Hold a 12 mm lens in its tube without covering the middle 10 mm, and let a technician take it out again from the front with a lens spanner. Taking the lens's front rim as zero, the tube has a 12.5 mm relief up to 0.8 mm, then an M13 × 0.5 thread to its mouth at 4.3 mm. The lens's rim is flat between 10 and 12 mm diameter. Up to 5 mm beyond the mouth is free. The only load is the light clamping of the lens; the ring sits in a beam path in a clean room, so it must not reflect. Yearly need: 120.

The ring is turned, threaded and parted from 6061-T6 bar and anodised deep black against reflections.

Its 10 mm bore leaves the light free. A nose 11.8 mm across passes through the 12.5 mm relief and presses on the flat rim in a band 0.9 mm wide, clear of the thread. Behind the nose, the M13 × 0.5 thread engages the tube over 2.8 mm, ample for a light clamp.

I make the ring 6 mm long, so it stands 1.7 mm out of the mouth, where the spanner reaches it easily. One milling cut across the face, 1.5 mm wide and 0.8 mm deep, makes both spanner slots.

The part in FreeCAD (millimetres):

```python
"""Lens ring."""

import FreeCAD as App
import Part
from FreeCAD import Vector

TUBE_BORE = 10
LENS_D = 12
RING_D = 13
RING_L = 6
RING_NOSE = 1.5
RING_SLOT_W, RING_SLOT_DEEP = 1.5, 0.8  # for a lens spanner


def block(x0, x1, y0, y1, z0, z1):
    return Part.makeBox(x1 - x0, y1 - y0, z1 - z0, Vector(x0, y0, z0))


def turned(profile):
    """Revolves a profile of (diameter, z) about z."""
    points = [Vector(d / 2, 0, z) for d, z in profile]
    face = Part.Face(Part.makePolygon(points + points[:1]))
    return face.revolve(Vector(0, 0, 0), Vector(0, 0, 1), 360)


RING_PROFILE = [(LENS_D - 0.2, 0), (LENS_D - 0.2, RING_NOSE - 0.6), (RING_D, RING_NOSE), (RING_D, RING_L)]

part = turned([(TUBE_BORE, 0), *RING_PROFILE, (TUBE_BORE, RING_L)])  # M13 x 0.5
part = part.cut(block(-RING_D, RING_D, -RING_SLOT_W / 2, RING_SLOT_W / 2, RING_L - RING_SLOT_DEEP, RING_L))

result = part.removeSplitter()
Part.show(result)
```
